- Closes the top of a prosthetic palm round four finger drives, and returns each finger after a sideways knock.
- Datum: centre of the middle finger's knuckle; x to the thumb, y to the palm, z to the fingertips.
- Other knuckles: (18.6,1,-2.3), (-18.6,0.9,-3.2), (-35.2,4.2,-9.4). The fingers fan by 1.9°, -0.5°, -3.1° and -5.5° from the index on, and roll about their length by 2.5°, 0°, 2.5° and 4°, palm sides toward the middle finger.
- Drive housings: 11 mm wide, crowned at the back, which lies 13 mm behind the knuckle. Each swings 3° (the little finger 1.2° inward) about a point 18 mm below its knuckle.
- Finger forks: 15 mm wide, 16 mm over the discs on their pivots, 8.7 mm radius about the knuckle, closing 84° to the palm.
- Palm shells end below in an arched rim through x,z (-49,-29), (-13,-15.5), (11,-12.7), (33,-15.5). Their inside lies 2.7 mm under the hand's skin. The joint must take sealant.
- Water, soap, knocks. 200 a year.

One piece of rubber can be seal, cushion and return spring for all four fingers, so I mould the block in nitrile.

Each housing passes through an opening 9.4 mm wide, which squeezes its 11 mm by 0.8 mm a side. The opening is tight all round up to about 9 mm above the swing point, where 3 degrees moves the housing 9 × sin 3° = 0.47 mm. So even at full swing the slack side is still pressed there by 0.3 mm and stays closed, while the other side pushes the finger back. At the back the squeeze is 0.4 mm.

Above the tight part the openings widen to 19.6 mm, so the forks turn without rubbing, and they are open toward the palm for the closing fingers.

The outside continues the skin of the palm, with valleys up to 1.7 mm deep between the knuckles. Below, a skirt 1 mm thick reaches 1.8 mm down inside the shells' rim, with 0.1 mm left for sealant. It laps the joint, so water has no straight way in.

At two places the skirt has no room: at the outer back corners of the index's and the little finger's housings, only about 0.2 and 0.3 mm lie between housing and shells, and skirt and sealant take 1.1 mm. So I leave the skirt out there: behind the index from 2 mm on the middle finger's side of its knuckle to 6 mm on the thumb's side, and behind the little finger from its knuckle to 6 mm outward. There the sealant between the block's foot and the rim closes the joint alone.

CAD program (CadQuery, mm):

```python
"""Knuckle block. Rubber; it cushions the four drives and springs the fingers back from their splay. Its skirt, is sealed inside the shells' rim.

The origin is at the wrist, with the brief's axes; the middle finger's knuckle, the brief's datum, lies at (5.4, -0.4, 114.5).
"""

import math
import cadquery as cq

PALM_ROWS = (
    (13, -24, 24, -24, 24, 0, 0, 0, 0, 2, 2, 2),
    (19, -24.1, 24, -24.1, 23.6, 0, 0, 0, 0, 2, 2, 2),
    (28, -25.8, 25.6, -24.2, 21.9, 0, 0, 0, 1, 2.1, 2.1, 2.2),
    (38, -28.7, 28.8, -24, 19.4, 0, 0, 1, 2, 2.2, 2.2, 2.6),
    (50, -32.5, 31.6, -22.9, 16.4, 0, 0, 2, 2, 2.3, 2.4, 3.2),
    (62, -35.5, 33, -22, 14.4, 0, 0, 2, 1, 2.3, 2.65, 3.8),
    (76, -37.7, 33.6, -20.7, 13, 0, 0, 3, 0, 2.4, 3, 4.3),
    (91, -39.2, 34, -18.9, 12, 0, 0, 4, -2, 2.4, 3.2, 4.6),
    (100, -38.5, 34.3, -17.5, 11.5, 0, 0, 4, -2, 2.4, 3.4, 4.6),
    (108, -37.2, 33.3, -16.3, 11, 0, 0, 4, -2, 2.4, 3.7, 4.6),
    (117, -35.5, 31, -14.6, 10.5, 0, 0, 4, -2, 2.4, 4, 4.6))
SHELL = 2.7  # from the skin to the shells' inside
SEAM = ((-44, 85.3), (-8, 99), (16, 101.8), (38, 99))  # x, z: the knuckle block's foot
BLOCK_TOP = ((-44, 99.3), (-12, 112.8), (12, 115.6), (38, 111.3))
VALLEY_HALF, VALLEY_LONG, VALLEY_DEEP, VALLEY_RISE, VALLEY_OUT = 8.5, 17, 2, 4, 0.35  # between the knuckles
FINGERS = {"index": ((24, 0.6, 112.2), 1.9, -2.5, "medium"), "middle": ((5.4, -0.4, 114.5), -0.5, 0, "long"),
           "ring": ((-13.2, 0.5, 111.3), -3.1, 2.5, "medium"), "little": ((-29.8, 3.8, 105.1), -5.5, 4, "short")}
FINGER_HALF = 7.5
FORK_R = 8.7
HOUSING_HALF, HOUSING_BACK, HOUSING_PALM = 5.5, 13, 9.6
CROWN_BACK, CROWN_PALM, SOCKET_SQUEEZE, SIDE_SQUEEZE = 4.1, 1.1, 0.4, 0.8  # a full splay takes 0.47 of the squeeze at the sides
FOOT_UNDER = 1
FOOT_HEEL = -12
SKIRT = (1.8, 1)  # of the knuckle block, inside the shells: deep and thick
SKIRT_GAPS, SKIRT_GAP_Y = {"index": (-2, 6), "little": (-6, 0)}, -4  # no room for it behind these housings: x from the knuckle, and the y where the gaps end


def polar(r, angle):
    return r * math.cos(math.radians(angle)), r * math.sin(math.radians(angle))


def evened(rows, count):
    """Rows at even steps, on curves that pass through the given ones and never overshoot them."""
    steps = [math.hypot(b[0] - a[0], max(abs(v - u) for u, v in zip(a[1:5], b[1:5]))) for a, b in zip(rows, rows[1:])]
    rates = [[(v - u) / h for u, v in zip(a, b)] for a, b, h in zip(rows, rows[1:], steps)]
    slopes = [rates[0], *([2 * p * q / (p + q) if p * q > 0 else 0 for p, q in zip(a, b)] for a, b in zip(rates, rates[1:])), rates[-1]]
    out = []
    for i in range(count):
        s, k = i * sum(steps) / (count - 1), 0
        while k < len(steps) - 1 and s > steps[k]:
            s, k = s - steps[k], k + 1
        t, h = s / steps[k], steps[k]
        out.append(tuple((1 + 2 * t) * (1 - t) ** 2 * a + t * (1 - t) ** 2 * h * p + t * t * (3 - 2 * t) * b + t * t * (t - 1) * h * q
                         for a, b, p, q in zip(rows[k], rows[k + 1], slopes[k], slopes[k + 1])))
    return out


def row_at(rows, z):
    fine = evened(rows, 200)
    k = min(max(sum(r[0] <= z for r in fine), 1), len(fine) - 1)
    t = (z - fine[k - 1][0]) / (fine[k][0] - fine[k - 1][0])
    return [a + t * (b - a) for a, b in zip(fine[k - 1], fine[k])]


def height(row, x, side):
    """The y of a section at x, on the back (-1) or the palm (1)."""
    z, left, right, back, palm, y_left, y_right, x_back, x_palm, n_left, n_right, n_palm = row
    crown_x, crown_y = (x_palm, palm) if side > 0 else (x_back, back)
    end_x, end_y, n = (left, y_left, n_left) if x < crown_x else (right, y_right, n_right)
    n = n_palm if side > 0 else n
    return end_y + (crown_y - end_y) * max(1 - min((x - crown_x) / (end_x - crown_x), 1) ** n, 0) ** (1 / n)


def skin_y(x, z, side):
    return height(row_at(PALM_ROWS, z), x, side)


def section(row, spans):
    """A row's outline: one spline over the back and one over the palm."""
    edges = []
    for side in (-1, 1):
        across = [(row[1] + row[2]) / 2 - (row[2] - row[1]) / 2 * math.cos(math.pi * k / 400) for k in range(401)]
        fine = [cq.Vector(x, y, row[0]) for x, y in zip(across, (row[5], *(height(row, x, side) for x in across[1:-1]), row[6]))]
        run = [0.0]
        for a, b in zip(fine, fine[1:]):
            run.append(run[-1] + (b - a).Length)
        points = [fine[0]]
        for k in range(1, spans):
            s = run[-1] * k / spans
            i = sum(r <= s for r in run) - 1
            points.append(fine[i] + (fine[i + 1] - fine[i]) * ((s - run[i]) / (run[i + 1] - run[i])))
        points.append(fine[-1])
        ways = [cq.Vector(0, way * side * run[-1] / spans, 0) for way in (1, -1)]
        edges.append(cq.Edge.makeSpline(points, tangents=ways, parameters=list(range(spans + 1)), scale=False))
    return cq.Wire.assembleEdges(edges)


def body(rows, inset, count, spans):
    """A smooth solid through rows, or the one that lies inset under its skin."""
    rows = evened(rows, count)
    near = [(rows[max(k - 1, 0)], rows[min(k + 1, count - 1)]) for k in range(count)]
    moved = [(r[0], *(r[i] + inset * math.hypot(1, (b[i] - a[i]) / (b[0] - a[0])) * (1 if i % 2 else -1) for i in range(1, 5)), *r[5:]) for r, (a, b) in zip(rows, near)]
    return cq.Workplane(obj=cq.Solid.makeLoft([section(r, spans) for r in moved]))


def palm_body(inset=0.0):
    return body(PALM_ROWS, inset, 14, 16)


def under_arch(points, foot=0):
    """Two arcs across the knuckles that meet without a kink, and all below them, drawn through the hand."""
    return (
        cq.Workplane("XZ", origin=(0, 40, 0))
        .moveTo(*points[0])
        .threePointArc(points[1], points[2])
        .tangentArcPoint(points[3], relative=False)
        .lineTo(points[3][0], foot)
        .lineTo(points[0][0], foot)
        .close()
        .extrude(80)
    )


def knuckle_place(finger):
    at, fan, roll, size = FINGERS[finger]
    return cq.Location(at) * cq.Location((0, 0, 0), (0, 0, 1), -roll) * cq.Location((0, 0, 0), (0, 1, 0), fan)


def crown(x):
    """How far round the housing's crown has fallen at x, from 0 to 1."""
    edge = math.sin(math.radians(80))
    return (1 - math.sqrt(1 - (x / HOUSING_HALF * edge) ** 2)) / (1 - math.cos(math.radians(80)))


def tail_section(more, wider):
    """The section of a knuckle housing's tail."""
    back = [(x * (1 + wider / HOUSING_HALF), CROWN_BACK * crown(x) - HOUSING_BACK - more) for x in (HOUSING_HALF * math.sin(math.radians(a)) for a in range(-90, 91, 15))]
    return (
        cq.Workplane("XY")
        .moveTo(*back[0])
        .spline(back[1:], includeCurrent=True)
        .lineTo(back[-1][0], FOOT_UNDER + more)
        .lineTo(back[0][0], FOOT_UNDER + more)
        .close()
    )


def crown_stations():
    return [HOUSING_HALF * math.sin(math.radians(a)) / math.sin(math.radians(80)) for a in range(-80, 81, 16)]


def housing_heel(x):
    """The point where the heel of the housing's round head begins at x."""
    back, palm = CROWN_BACK * crown(x) - HOUSING_BACK, HOUSING_PALM - CROWN_PALM * crown(x)
    centre, r = (back + palm) / 2, (palm - back) / 2
    return cq.Vector(x, centre + polar(r, -65)[0], polar(r, -65)[1])


def heel_outline(x):
    """A section of the socket round the housing's heel."""
    heel, foot = housing_heel(x), cq.Vector(x, FOOT_UNDER, FOOT_HEEL)
    corners = (foot + (foot - heel) * 0.35, heel + (heel - foot) * 0.6, cq.Vector(x, 0, -3))
    return cq.Wire.makePolygon([cq.Vector(x * (1 - 0.9 * SIDE_SQUEEZE / HOUSING_HALF), corner.y, corner.z + SOCKET_SQUEEZE - 0.05) for corner in corners], close=True)


def knuckle_socket():
    """The room that a knuckle and its finger take in the rubber block, which is drawn tight, to seal all round the housing's tail."""
    tail = tail_section(-SOCKET_SQUEEZE, -SIDE_SQUEEZE).extrude(22, both=True)
    heel = cq.Solid.makeLoft([heel_outline(x) for x in crown_stations()])
    fork_width = 2 * FORK_R + 0.8
    fork = (
        cq.Workplane("YZ")
        .center(0, 6)
        .slot2D(12 + fork_width, fork_width, 90)
        .extrude(9.8, both=True)
        .union(cq.Workplane("XY").box(19.6, 22, 24, centered=(True, False, False)).translate((0, 0, -6.5)))
    )
    finger = (
        cq.Workplane("XY")
        .box(2 * FINGER_HALF + 1.6, 20, 16, centered=(True, False, False))
        .edges("|Y")
        .fillet(2.6)
        .translate((0, 0.5, -9.4))
    )
    return tail.union(heel).union(fork).union(finger)


def block_skirt():
    band = under_arch(SEAM).translate((0, 0, 0.5)).cut(under_arch(SEAM).translate((0, 0, -SKIRT[0])))
    skirt = palm_body(SHELL + 0.1).intersect(band).cut(palm_body(SHELL + 0.1 + SKIRT[1]))
    for finger, (left, right) in SKIRT_GAPS.items():
        skirt = skirt.cut(cq.Solid.makeBox(right - left, 40 + SKIRT_GAP_Y, 40, cq.Vector(FINGERS[finger][0][0] + left, -40, 70)))
    return skirt


def valley(x, top):
    """The cutter of a valley between two knuckles; it blends into the back of the hand at its sides and its lower end."""
    sections = []
    out = cq.Vector(0, -6, 0)
    for k in range(5):
        z, deep = top - VALLEY_LONG * k / 4, (VALLEY_DEEP + VALLEY_OUT) * (1 - k / 4) ** 1.3
        floor = [cq.Vector(x + VALLEY_HALF * t, skin_y(x + VALLEY_HALF * t, z, -1) - VALLEY_OUT + deep * math.cos(t * math.pi / 2) ** 2, z) for t in (i / 4 for i in range(-4, 5))]
        corners = (floor[-1], floor[-1] + out, floor[0] + out, floor[0])
        sections.append(cq.Wire.assembleEdges([cq.Edge.makeSpline(floor, parameters=list(range(len(floor)))), *(cq.Edge.makeLine(a, b) for a, b in zip(corners, corners[1:]))]))
    return cq.Solid.makeLoft(sections)


rubber = palm_body().intersect(under_arch(BLOCK_TOP).cut(under_arch(SEAM, -1))).union(block_skirt())
knuckles = [at for at, *_ in FINGERS.values()]
for a, b in zip(knuckles, knuckles[1:]):
    rubber = rubber.cut(valley((a[0] + b[0]) / 2, (a[2] + b[2]) / 2 + VALLEY_RISE))
for finger, side in (("index", 1), ("little", -1)):  # scoops beside the outer discs
    scoop = cq.Solid.makeCone(FORK_R - 0.5, 17, 5.5, cq.Vector(side * 6.3, 0, 0), cq.Vector(side, 0, 0))
    rubber = rubber.cut(scoop.moved(knuckle_place(finger)))
room = knuckle_socket().val()
for finger in FINGERS:
    rubber = rubber.cut(room.moved(knuckle_place(finger)))

result = rubber
```
